Frame for a centrifuge's lid lock, 3,000 a year. It's built up as a unit, then lined up on the steel base. Measure x (right) from the hook's middle, y (rear) from the pawl's, z from the base.

- Hook: 2 mm thick, y -4 to 9, latched tip at z 55. Guide it, and stop it 0.6 mm lower.
- Pawl: M3 pivot at x 0, z 44, its bush on a face at y 2.3.
- Solenoid plunger: 10 mm across, axis at y 0, z 13. Stop its end at x 1.2 against 2.5 N.
- Microswitches, M2 holes 9.5 mm apart, angle adjustable: one behind at x 19.4, z 45.5, level; one in front at x 12, z 18.5, upright.
- Base: 5 mm holes for M4 screws from below at (6, 14.5) and (-7, 14.5). Up to z 3, stay within x 14 and y 1.5 to 22.5, the opening in the housing's floor.

Pull on the pawl: 100 N up.

Hook, pawl, plunger and switches all meet one upright plane, so a single plate can hold them in register. It's 2 mm S355, laser-cut, folded once to the rear for a foot, and zinc-plated.

The mouth at the top is 2.8 mm wide, 0.4 mm more than the hook on each side. It flares to 6 mm, so a hook 2 mm off still finds it. Its floor at z 54.4 is the hook's stop. Lower down, the plate's left edge at x 1.2 stops the plunger.

Each switch has one round 2.2 mm hole and one 3.6 mm slot, so it can swing to be set.

Two M4 clinch nuts in the foot let the lock be screwed on from below and lined up.

The pull acts 14.5 mm ahead of the nuts and bends the foot: 100 x 14.5 = 1,450 N mm on the 16.2 mm left beside their holes. That is about 135 MPa on average, well under 355.

The part in build123d (millimetres):

```python
"""Lock bracket.

The places below count from the machine's origin; the brief's zero lies there at (60, -51.5, 14).
The solid is drawn with its plate flat: X is the brief's x + 60, Y is its z + 14, and Z runs forward from the plate's rear face at y 4.3.
"""

from math import radians, sin, tan
from build123d import *

BASE_Z = 8
BASE_T = 6
FLOOR_Z = BASE_Z + BASE_T
STEEL_T = 2
HOOK_X = 59
HOOK_TIP = 69
HOOK_EYE = 74
MOUTH_PLAY = 0.4
LATCH_PLAY = 0.6
PAWL_X = HOOK_X + STEEL_T / 2
PAWL_Y = -51.5
PAWL_Z = 58
PAWL_HEEL = 3.3
BUSH_L = 0.9
BUSH_BORE = 3.2
JOURNAL_L = 2.8
LOCK_Y, LOCK_SCREWS = PAWL_Y + JOURNAL_L / 2 + BUSH_L, [(66, -37), (53, -37)]  # LOCK_Y: the bracket's front face
PLUNGER_TIP = 4.2
LINK_X = PAWL_X - 3
SWITCH_PITCH = 9.5
LEVER_AT = (-8.6, 7.6)
LEVER_T = 0.3
HOOK_LEVER = 30
PAWL_LEVER = 16
LEVER_SET = 3.5
HOOK_SWITCH_AT = (HOOK_X + HOOK_LEVER - 1 + LEVER_AT[0], HOOK_TIP - LEVER_AT[1] - LEVER_T / 2 - (HOOK_LEVER - 1) * tan(radians(LEVER_SET)))
PAWL_SWITCH_AT = (PAWL_X + PAWL_HEEL + LEVER_AT[1] + LEVER_T / 2 + PAWL_LEVER * sin(radians(LEVER_SET)), 32.5)
CUT = Mode.SUBTRACT


def k_factor(t, r):
    return 0.38 if r <= t else 0.43 if r <= 3 * t else 0.5


def bend_zone(t, r, angle=90):
    return radians(abs(angle)) * (r + k_factor(t, r) * t)


def folded(t, flat, bends, r=None):
    """A sheet piece from its flat, on z = 0 to t. bends: (from, to, angle); each folds up what lies to its left, round a radius of r or t."""
    flaps, r = [], r or t
    for a, b, angle in bends:
        way, zone = (Vector(b) - Vector(a)).normalized(), bend_zone(t, r, angle)
        line = Plane(Vector(a) - way * 0.1, way, (0, 0, 1))
        strip = line * Rectangle((Vector(b) - Vector(a)).length + 0.2, zone, align=(Align.MIN, Align.CENTER))
        root = line.from_local_coords((0, -zone / 2, t + r if angle > 0 else -r))
        neck, parts = (flat & strip).faces()[0], (flat - strip).faces()
        flap = min(parts, key=lambda f: f.distance_to((Vector(a) + Vector(b)) / 2 + line.y_dir * (zone / 2 + 0.2)))
        flat = Sketch([f for f in parts if f is not flap])
        edge = min(neck.edges(), key=lambda e: line.to_local_coords(e.center()).Y)
        axis = Axis(root, way if angle > 0 else -way)
        flaps += [Solid.revolve(Face.extrude(edge, (0, 0, t)), abs(angle), axis), extrude(flap, t, dir=(0, 0, 1)).translate(-line.y_dir * zone).rotate(axis, abs(angle))]
    with BuildPart() as sheet:
        extrude(flat, t, dir=(0, 0, 1))
        add(flaps)
    return sheet.part


def holed(corners, holes=(), windows=(), radius=0.8):
    """A flat from its corners, round holes (x, y, d) and windows (x0, y0, x1, y1)."""
    with BuildSketch() as flat:
        Polygon(*corners, align=None)
        for x0, y0, x1, y1 in windows:
            with Locations(((x0 + x1) / 2, (y0 + y1) / 2)):
                Rectangle(x1 - x0, y1 - y0, mode=CUT)
        fillet(flat.vertices(), radius)
        for x, y, d in holes:
            with Locations((x, y)):
                Circle(d / 2, mode=CUT)
    return flat.sketch


def mirrored(half):
    return half + [(-x, y) for x, y in reversed(half)]


def line_of(outside, t, r=None):
    """A square bend: its line in the flat, and a flap's place in the flat less its distance from the bend's outer face."""
    zone, corner = bend_zone(t, r or t), t + (r or t)
    return outside - corner + zone / 2, outside - 2 * corner + zone


def lock_bracket_sheet(drilled=True):
    """Flat in (x, z); the foot folds to the rear. Its mouth guides and stops the hook, and its leg stops the plunger."""
    foot, toe = line_of(-FLOOR_Z, STEEL_T)
    near, far, leg = -toe + LOCK_Y + 44, -toe + LOCK_Y + 30, LINK_X + PLUNGER_TIP
    jaw = [(7, HOOK_EYE + 5.5), (3, HOOK_EYE + 5.5), (STEEL_T / 2 + MOUTH_PLAY, HOOK_EYE + 1.5), (STEEL_T / 2 + MOUTH_PLAY, HOOK_TIP - LATCH_PLAY)]
    corners = [(73, far), (73, 20), (77, 24), (77, 50), (89, 55), (89, 64), (PAWL_X + 7, 64), *[(PAWL_X + x, z) for x, z in mirrored(jaw)], (PAWL_X - 7, 46), (leg, 36), (leg, near), (46, near), (46, far)]
    (hook_x, hook_z), (pawl_x, pawl_z), half = HOOK_SWITCH_AT, PAWL_SWITCH_AT, SWITCH_PITCH / 2
    holes = [(PAWL_X, PAWL_Z, BUSH_BORE), (hook_x + half, hook_z, 2.2), (pawl_x, pawl_z + half, 2.2)] + [(x, -toe + LOCK_Y - y, 5.4) for x, y in LOCK_SCREWS if drilled]
    with BuildSketch() as flat:
        add(holed(corners, holes, radius=0.35))
        with Locations(Location((hook_x - half, hook_z), 90), (pawl_x, pawl_z - half)):  # each switch swings in a slot, to be set
            SlotOverall(3.6, 2.2, mode=CUT)
    return flat.sketch, [((73, -foot), (leg, -foot), -90)]


result = folded(STEEL_T, *lock_bracket_sheet())
```
